Two equal uprights carry the top of a pallet stand in a robot cell.
- Each is gripped at both ends by a slit clamp with a 30 mm bore, 43 mm high.
- The underside of the top plate must lie 180 mm above the cell plate, and the uprights stand between the two.
- The top carries about 3 kg. The robot may push it sideways with 50 N, and should not move it by more than 0.02 mm through bending of the uprights.
- The surface is touched and wiped, and gets no paint, since paint would spoil the grip.
- Indoor air with oily dust.
- Two per stand make 120 a year.

The clamps ask for a true 30 mm outside diameter, and the surface must stay bare. Ground stainless tube is sold to that size, so the only work is a square saw cut at 180 mm and deburring. Turned bar would be heavier and dearer.

I take a 3 mm wall, which leaves a 24 mm bore. Its second moment of area is 23,500 mm⁴. If each upright takes half the push and stands free from the top of the lower clamp, 25 N at 137 mm bends it by 25 x 137³ / (3 x 193,000 x 23,500) = 0.005 mm. The upper clamp makes it stiffer still.

Aluminium tube of the same size would bend nearly three times as far, which is still allowed, but bare aluminium scores more easily when the clamps are shifted.

The part in CadQuery (millimetres):

```python
"""Front pillar."""

import cadquery as cq

PILLAR_D = 30
PILLAR_WALL = 3
PILLAR_BORE = PILLAR_D - 2 * PILLAR_WALL
FRONT_PILLAR_L = 180

result = (
    cq.Workplane("XY")
    .circle(PILLAR_D / 2)
    .circle(PILLAR_BORE / 2)
    .extrude(FRONT_PILLAR_L)
)
```
